Where an arm's leads rise through a metal tray in a drone, their insulation must not rub on the edge of the 24 x 9.6 mm slot. Measured from the slot's centre, two 4 mm power leads stand at ±4 mm along it, and a 2 mm signal lead at 8.5 mm on one side or the other, depending on the arm. The leads already carry a 15.5 x 8.4 mm plug when the guard goes on. A block's face stands 5.5 mm from the slot's centre line on one long side, and a battery may overhang the place 5 mm above the tray. With six arms an aircraft and constant vibration in flight, 480 guards are needed a year.

The guard has to be soft and go round leads whose plug is already on. A flat piece of 3 mm EPDM does both and stays under the battery. It is laser-cut from sheet and bonded to the tray.

Its inner slot is 20.5 x 4.4 mm. That holds the 4 mm leads closely and reaches far enough for the signal lead on either side, so one shape serves every arm. A 1 mm slit runs from the slot out through one long edge; the rubber is opened there and slipped round the leads. The slit faces away from the block.

Outside it measures 31 x 11 mm. This laps the metal by 3.5 mm at the ends and 0.7 mm along the sides, where the block allows no more.

The part in build123d (millimetres):

```python
"""Cable guard."""

from build123d import *

GUARD_SLOT = (20.5, 4.4)
GUARD = (31, 11)
GUARD_SLIT = 1
LINER_T = 3


def guard_outline():
    with BuildSketch(mode=Mode.PRIVATE) as plan:
        RectangleRounded(*GUARD, 3)
        SlotOverall(*GUARD_SLOT, mode=Mode.SUBTRACT)
        Rectangle(GUARD_SLIT, GUARD[1], align=(Align.CENTER, Align.MIN), mode=Mode.SUBTRACT)
    return plan.face()


with BuildPart() as guard:  # keeps an arm's leads off the tray's edge
    extrude(guard_outline(), LINER_T, dir=(0, 0, 1))

result = guard.part
```
